A reducer must drive a floating bronze ring that makes up for 0.3 mm of offset to the next shaft. Your part joins reducer and ring.

Measured forwards from the reducer's face, in mm: a pilot stands out to 2, and a 9 mm shaft to 20, with a 3 x 3 x 16 key centred at 11. The key stands 1.2 out of the shaft. The ring lies from 2.75 to 12.25, is 26 outside and 18 inside, and has a slot across its near face, 8.03 wide and 3 deep. Ahead of it, from 9.5 to 21, the driven shaft surrounds the reducer's shaft with an 18 bore. Neither bore may be touched.

Torque is 9.8 N m at peak, and 22.6 N m when somebody forces the mechanism back. The part must not creep along the shaft. It runs greased, inside a closed case. We build 200 a year.

At 22.6 N m the key presses with 22.6 / 0.0045 = 5.0 kN on about 1.2 x 13 mm, or 320 MPa. That is more than 6061-T6 aluminium stands, so the hub is turned from tempered 420 stainless. The dogs are then milled and the keyway broached.

The ring's room is too short for a hub with enough grip, so the barrel reaches through the ring into the driven shaft's bore. It is 17 mm long and 16 mm across. That leaves 1 mm all round, more than the 0.3 mm of offset.

Two dogs at the reducer's end, 8 mm wide and 3 mm long, reach out to the ring's 26 mm. They start 0.5 mm clear of the pilot. Fillets of 1.3 mm ease their roots.

An M3 set screw opposite the keyway, 5 mm from the front end, stops the hub from creeping. The wall there is 3.5 mm, enough for a 3 mm screw.

The part in CadQuery (millimetres):

```python
"""Coupling hub. Keyed on the reducer's shaft; it reaches through the ring into the driven shaft, and touches neither with its barrel.

The front end lies on z = 0, 19.5 ahead of the reducer's face, and z runs back towards the reducer.
"""

import cadquery as cq

LEAD = 0.4  # lead-in of bores, spigots and shaft ends
WING_W = 8
COUPLING_OD = 26
DOG_L = 3
COUPLING_HUB_D, COUPLING_HUB_L, DOG_ROOT, SET_SCREW_AT = 16, 17, 1.3, 5
DRIVE_D = 9
KEY_W = 3
KEYWAY_TO = 5.9


def winged(core, reach, root, length):
    """A round core with a bar across it, blended into it."""
    bar = cq.Workplane("XY").rect(WING_W, 2 * reach).extrude(length)
    roots = cq.selectors.BoxSelector(
        (-WING_W / 2 - 1, -core / 2, 0), (WING_W / 2 + 1, core / 2, length)
    )
    return (
        cq.Workplane("XY")
        .circle(core / 2)
        .extrude(length)
        .union(bar)
        .edges("|Z")
        .edges(roots)
        .fillet(root)
    )


dogs = (
    winged(COUPLING_HUB_D, COUPLING_OD / 2, DOG_ROOT, DOG_L)
    .intersect(cq.Workplane("XY").circle(COUPLING_OD / 2).extrude(DOG_L))
    .translate((0, 0, COUPLING_HUB_L - DOG_L))
)
keyway = cq.Workplane("XY").box(KEYWAY_TO, KEY_W, COUPLING_HUB_L, centered=(False, True, False))
set_screw = cq.Workplane("YZ", origin=(0, 0, SET_SCREW_AT)).circle(3 / 2).extrude(-COUPLING_HUB_D)

hub = (
    cq.Workplane("XY")
    .circle(COUPLING_HUB_D / 2)
    .extrude(COUPLING_HUB_L)
    .faces("<Z")
    .edges()
    .chamfer(LEAD)
    .union(dogs)
    .faces(">Z")
    .workplane(origin=(0, 0, 0))
    .cskHole(DRIVE_D, DRIVE_D + 2 * LEAD, 90)
    .cut(keyway)
    .cut(set_screw)
)

result = hub
```
